A propeller motor's rotor runs on this pin at 25,000 rpm; it carries 2.8 N of lift and an assumed 50 N side knock at the propeller, 18.8 mm above the mounting face, but no drive torque. From that face, two bearings with 2 mm bores sit at 0.1 to 2.6 mm and 8.5 to 11 mm, their inner rings 3 mm across, and the bell's 2.000 mm bore begins at 11.5 mm and takes 6 mm of length. Below the lower bearing come a shim of 0.2 to 0.6 mm and a 0.4 mm E-clip for a 1.5 mm groove, and nothing may hang lower than 2.5 mm under the face; the yearly need is 8,000.

The side knock picks the steel. At the upper bearing it gives 50 x 9 = 450 N mm, and a 2 mm pin has a section modulus of 0.78 mm³, so the stress is about 580 MPa. Soft stainless would bend. Grade 420 is turned, hardened and then ground.

The journal is 1.993, which slides into the bearings. The top 6 mm is 2.012, for a press of 0.012 in the bell. Between them a shoulder, 2.9 across and 0.5 high, fills the gap between bearing and bell. It stops the press at the right depth and bears on the inner ring without touching the shield.

The clip's groove is 0.5 wide and starts 0.8 from the lower end. That puts the clip just under a 0.4 shim and ends the shaft 1.55 below the face. Overall length is 19.05, with 0.2 chamfers to lead both ends in.

CAD program (OpenSCAD, mm):

```openscad
// Motor shaft, upright with its lower end on z = 0; the motor's mounting face lies at z = 1.55.

$fn = 96;

LEAD_IN = 0.2;
STATOR_H = 6;
STATOR_Z = 5;
BEARING_RECESS = 0.1;
SHAFT_D = 2;
SHAFT_SLIDE = 0.007;
SHAFT_PRESS = 0.012;
SHAFT_END = 0.8;
SHAFT_IN_BELL = 6;
// the shaft's shoulder stops it in the bell and bears on the upper bearing
SHOULDER_D = 2.9;
SHOULDER_T = 0.5;
SHIM_T = 0.4;
CLIP_T = 0.4;
CLIP_GROOVE = 1.5;
GROOVE_W = 0.5;
TUBE_TOP = STATOR_Z + STATOR_H;
CLIP_Z = BEARING_RECESS - SHIM_T - CLIP_T;
SHAFT_Z = CLIP_Z - (GROOVE_W - CLIP_T) / 2 - SHAFT_END;
BELL_HUB_Z = TUBE_TOP + SHOULDER_T;
SHAFT_L = BELL_HUB_Z + SHAFT_IN_BELL - SHAFT_Z;

module shaft() {
    slide_r = (SHAFT_D - SHAFT_SLIDE) / 2;
    press_r = (SHAFT_D + SHAFT_PRESS) / 2;
    groove_r = CLIP_GROOVE / 2;
    shoulder_r = SHOULDER_D / 2;
    shoulder_z = TUBE_TOP - SHAFT_Z;

    rotate_extrude()
        polygon([
            [0, 0],
            [slide_r - LEAD_IN, 0],
            [slide_r, LEAD_IN],
            // clip groove
            [slide_r, SHAFT_END],
            [groove_r, SHAFT_END],
            [groove_r, SHAFT_END + GROOVE_W],
            [slide_r, SHAFT_END + GROOVE_W],
            // shoulder
            [slide_r, shoulder_z],
            [shoulder_r, shoulder_z],
            [shoulder_r, shoulder_z + SHOULDER_T],
            [press_r, shoulder_z + SHOULDER_T],
            // end in the bell
            [press_r, SHAFT_L - LEAD_IN],
            [press_r - LEAD_IN, SHAFT_L],
            [0, SHAFT_L]
        ]);
}

shaft();
```
